- Carries one side edge of a sliding incubator tray, left or right. It hangs on two slotted uprights of 1.2 mm sheet.
- Datum: the front slot's centre. The rear slot's centre is 352 mm behind.
- Front slot: 15 mm wide in its lowest 2.5 mm, 31 mm wide for 9.5 mm above. Rear slot: 31 mm wide in its lowest 2.5 mm, 15 mm wide above.
- The support goes in 8 mm forward and slides back to lock. It must not unhook under load.
- Tray: 450 mm deep, sides 12 mm high, 3 mm from the uprights' faces. At home it reaches 48 mm ahead of the datum. Its front lip turns down there and must stop on the support.
- Drawn out 225 mm, the tray must not tip. It weighs 20 N and carries 50 N, 70 N in all; each support then sees 39.7 N down in front and 4.7 N up behind.
- Removable without tools; autoclaved at 121 °C.
- 20,000 a year.

With 20,000 a year, a blanking die pays. The blank is stainless 304, 1 mm thick, folded and then hemmed over at its two hooks.

The hooks are 14 mm wide and 360 mm apart, 8 mm more than the slots. Entered 8 mm forward, the rear hook passes the narrow part of its slot; slid back, it lies under the step. Its crown fills 1.2 of the 2.5 mm there, so it can lift only 1.3 mm. The front hook drops into its notch and stops the support from creeping forward.

The 1 mm web fits the 3 mm gap and leaves the tray 1.6 mm. The ledge ends 46 mm ahead of the front slot's centre, where the bend of the tray's lip meets it.

Drawn out, the tray's centre is 48 mm ahead, 2 mm past the ledge, so it would tip. A flange 13.5 mm above the ledge holds its sides down, with 1.5 mm of play.

Front and rear ends are alike, so one part serves both walls.

The part in CadQuery (millimetres):

```python
"""Tray support. x = 0 is the middle of the uprights' sheet, z = 0 the ledge.

y = 0 is midway between the hooks, 180 mm behind the brief's datum, the front slot's centre.
"""

import cadquery as cq

T = 1
HANG_Y = (130, 490)
HANG_W = 14
TRAY = (580, 450, 12)
HANG = 18  # from a support's ledge to the middle of its hooks


def folded(half, points, outer, inner):
    """Folded sheet, centred on y = 0; the inside radius is one thickness."""
    return (
        cq.Workplane("XZ")
        .polyline(points)
        .close()
        .extrude(half, both=True)
        .edges(cq.selectors.NearestToPointSelector((outer[0], 0, outer[1])))
        .fillet(2 * T)
        .edges(cq.selectors.NearestToPointSelector((inner[0], 0, inner[1])))
        .fillet(T)
    )


reach, half, web = (HANG_Y[1] - HANG_Y[0]) / 2, TRAY[1] / 2 + 1, -T
top = TRAY[2] + 2.5

support = folded(
    half,
    [(-23, -T), (web, -T), (web, TRAY[2]), (web - T, TRAY[2]), (web - T, 0), (-23, 0)],
    outer=(web, -T),
    inner=(web - T, 0),
)

# keeps the tray from tipping
lip = folded(
    reach - 20,
    [(web, 5), (web, top), (-8, top), (-8, top - T), (web - T, top - T), (web - T, 5)],
    outer=(web, top),
    inner=(web - T, top - T),
)
support = support.union(lip)

for y in (-reach, reach):
    hook = (
        cq.Workplane("XZ", origin=(0, y, 0))
        .moveTo(web - T, 5)
        .lineTo(web - T, HANG)
        .threePointArc((0, HANG + 2 * T), (2 * T, HANG))
        .lineTo(2 * T, HANG - 5)
        .lineTo(T, HANG - 5)
        .lineTo(T, HANG)
        .threePointArc((0, HANG + T), (web, HANG))
        .lineTo(web, 5)
        .close()
        .extrude(HANG_W / 2, both=True)
    )
    support = support.union(hook)

result = support
```
